Under the roof of a handling robot hangs a guide bed with a moving slide, and this beam carries its right edge. It spans 1,640 mm between the inner faces of the front and rear roof rails, which are 80 mm high, and lies flush with them. The bed is held from below by four M8 screws in one line, 55, 210, 540 and 805 mm from the front rail's inner face; they reach 9 mm into the beam. Allow 600 N of weight and 2.8 kN along the beam when the slide brakes. To the left, a motor 200 mm wide, its middle 160 mm from the line of screws, must lift out past the beam. Forty a year, indoors, painted.

The motor's near side is 60 mm from the screw line. An 80 mm square section takes 40 mm of that and keeps 20 mm clear, and it matches the height of the roof rails.

The screws need thread in the wall itself, since nobody can reach a nut inside a closed tube. An 8 mm wall gives an M8 thread one diameter of engagement.

Stiffness follows from that. With 600 N at mid-span, an 80 x 80 x 8 mm tube of S235 sags 600 x 1,640³ / (48 x 210,000 x 1.86 million) = 0.14 mm, which shims at the screws can level out.

The tube is sawn square and welded between the rails. Its four holes are drilled and tapped on the centreline of the lower wall.

The part in CadQuery (millimetres):

```python
"""Right slide beam."""

import cadquery as cq

depth = 1800
post = 80
slide_beam_wall = 8
slide_bed_screws = (135, 290, 620, 885)  # along y, from the outside of the front post

cross_l = depth - 2 * post
tube_corner = 1.5 * slide_beam_wall
inside = post - 2 * slide_beam_wall

bore = (
    cq.Workplane("XY")
    .box(inside, cross_l, inside)
    .edges("|Y")
    .fillet(tube_corner - slide_beam_wall)
)

tube = (
    cq.Workplane("XY")
    .box(post, cross_l, post)
    .edges("|Y")
    .fillet(tube_corner)
    .cut(bore)
    .translate((post / 2, cross_l / 2, post / 2))
)

screw_holes = (
    cq.Workplane("XY")
    .pushPoints([(post / 2, y - post) for y in slide_bed_screws])
    .circle(8 / 2)
    .extrude(slide_beam_wall)
)

result = tube.cut(screw_holes)
```
